Lamps are laid by hand on a flat fixture plate and must come to rest in the same place each time. This stop locates one end of the lamp; a second one faces it from the far end.

The lamp's end face is the datum. At its foot the face is straight for 43 mm either side of the middle, then the corners are cut away. A lug at the middle, 20 mm wide and 12 mm high, sticks out 6 mm, on one end of the lamp only. Operators may put the lamp in either way round. The plate has M5 threads 43 mm either side of the middle, 10.2 mm out from the face, and ends 26.5 mm out. The lamp widens again 28 mm above the plate. When the table reverses, the stop takes 125 N at most. The yearly need is 600.

The stop is a 114 x 20 x 10 mm block of 6061-T6, milled from plate and anodised. Its face stands 0.2 mm from the lamp, so a lamp drops in without force and shifts by 0.4 mm at most between the two ends. The screws alone don't ensure this, as their 5.5 mm holes let each stop lie 0.25 mm off either way: both stops are set against a lamp with 0.2 mm shims before the screws are tightened. It spans the 86 mm straight foot.

A 3 mm bevel along the upper edge leads in a lamp that is put down up to about 3 mm off, but only 2.2 mm toward the stop that takes the lug: past that, the lug lands on top of the stop, behind the notch. Below it, 7 mm of upright face is left to locate.

The lug gets a notch 26 mm wide and 8 mm deep, which leaves 3 mm at each side and 2.2 mm behind. Every stop has the notch, so the lamp fits either way round and one part serves both ends.

Two M5 screws sit in 5.5 mm deep counterbores, clear of hands and lamp. Even without friction, 125 N on two M5 cores is under 5 MPa. The outer corners are cut off by 12 mm.

The model, in CadQuery:

```python
"""End locator. The origin is the middle of its underside; the lamp's end face stands at y = 10.2."""

import cadquery as cq

CLEAR = {3: 3.4, 4: 4.5, 5: 5.5, 6: 6.6}
COUNTERBORE = {3: 6.5, 4: 8, 5: 10, 6: 11}
END_LOCATOR = (114, 20, 10)
END_LOCATOR_SCREWS = 86
LOCATOR_LEAD_IN = 3


def pair(apart, middle=0):
    return [middle - apart / 2, middle + apart / 2]


def locator(size, corner, screws):
    w, d, t = size
    return (
        cq.Workplane("XY")
        .box(w, d, t, centered=(True, True, False))
        .edges("|Z and <Y")
        .chamfer(corner)
        .faces(">Z")
        .edges(">Y")
        .chamfer(LOCATOR_LEAD_IN)  # leads the lamp in
        .faces(">Z")
        .workplane(origin=(0, 0, t))
        .pushPoints([(x, 0) for x in screws])
        .cboreHole(CLEAR[5], COUNTERBORE[5], 5.5)
    )


stop = locator(END_LOCATOR, 12, pair(END_LOCATOR_SCREWS))

# notch for the lamp's lug
notch = (
    cq.Workplane("XY")
    .center(0, END_LOCATOR[1] / 2)
    .rect(26, 16)
    .extrude(END_LOCATOR[2])
    .edges("|Z")
    .fillet(6)
)

result = stop.cut(notch)
```
